One of two opposed pistons in an air gripper carries the magnet for a position switch. Design that one; 1,000 a year.

Distances run outward from the middle of the shared bore:
- Bore: 12 H8, hard anodised, greased, cylindrical to 11.6 mm. Air enters at the middle through a 3.5 mm hole in the wall. The other piston mirrors this one, and their backs must not touch.
- Jaw face: crosses the bore's axis at 13.2 mm when retracted, leaning 8 degrees. It moves out 4.2 mm and ends leaning 8 degrees the other way. It keeps the piston in.
- Seal: 9 x 12 x 2 lip seal, lips toward the air. It must stay in the cylindrical bore.
- Magnet: neodymium, 6 mm diameter, 5 long, on the axis. It must never come loose.

Air at 8 bar pushes with 90 N. Expect 5 million strokes on the first greasing.

Acetal slides well on a greased anodised bore and does not disturb the magnet's field, so the piston is turned from acetal rod. At 11.9 mm it runs free in the bore.

A length of 12.7 mm puts its back 0.35 mm from the middle when retracted, so the two backs stay 0.7 mm apart. A step 9.2 mm across and 0.5 high on the back leaves a ring of space for the incoming air.

The seal groove is 9 mm in diameter and 2.5 wide, and begins 2.8 mm from the back. At full stroke its far edge stands at 9.9 mm, still inside the cylindrical bore.

The nose is a dome of 15 mm radius, because the jaw face tilts. Contact wanders 15 x sin 8° = 2.1 mm to either side of the axis.

The magnet drops into a 6.1 mm seat from the back. A collar is then staked over it, leaving a 0.6 mm rim with a 5 mm opening. Staking is done cold, since heat would weaken the magnet. Between seat and seal groove 1.45 mm of wall remains.

The model, in FreeCAD:

```python
"""Magnet piston, along Z from its back at z = 0 to its nose. Retracted, its back stands 0.35 mm outward of the bore's middle."""

import math
import FreeCAD as App
import Part
from FreeCAD import Vector


def tan(degrees):
    return math.tan(math.radians(degrees))


EDGE = 0.3  # broken edges and lead-ins
BORE_D = 12  # H8 over its hard anodising, on which the seals run greased
MOUTH_ANGLE = 30
PISTON_D, PISTON_L, DOME_R = BORE_D - 0.1, 12.7, 15  # the two backs stay 0.7 apart, so both jaws can open fully
SPACER_D, SPACER_L = 9.2, 0.5  # keeps the air inlet clear
GLAND_D, GLAND_W, GLAND_FROM = 9, 2.5, 2.8  # the groove of a 9 x 12 pneumatic lip seal
MAGNET_L = 5
MAGNET_SEAT_D = 6.1
RIM_D, RIM_T = 5, 0.6  # staked cold over the magnet, which heat would weaken


def dome_height(x):
    """Height of the piston's domed nose at a distance x from its axis."""
    return PISTON_L - DOME_R + math.sqrt(DOME_R**2 - x**2)


def make_piston():
    r, spacer, gland = PISTON_D / 2, SPACER_D / 2, GLAND_D / 2
    points = [(0, PISTON_L), (0, 0), (spacer, 0), (spacer, SPACER_L),
              (r - EDGE, SPACER_L), (r, SPACER_L + EDGE / tan(MOUTH_ANGLE)), (r, GLAND_FROM), (gland, GLAND_FROM),
              (gland, GLAND_FROM + GLAND_W), (r, GLAND_FROM + GLAND_W), (r, dome_height(r))]
    points = [Vector(x, 0, z) for x, z in points]
    edges = [Part.LineSegment(a, b).toShape() for a, b in zip(points, points[1:])]
    dome = Part.Arc(points[-1], Vector(r / 2, 0, dome_height(r / 2)), points[0])
    profile = Part.Face(Part.Wire(edges + [dome.toShape()]))
    return profile.revolve(Vector(0, 0, 0), Vector(0, 0, 1), 360)


piston = make_piston()
piston = piston.cut(Part.makeCylinder(RIM_D / 2, RIM_T))
piston = piston.cut(Part.makeCylinder(MAGNET_SEAT_D / 2, MAGNET_L, Vector(0, 0, RIM_T)))

result = piston
Part.show(result)
```
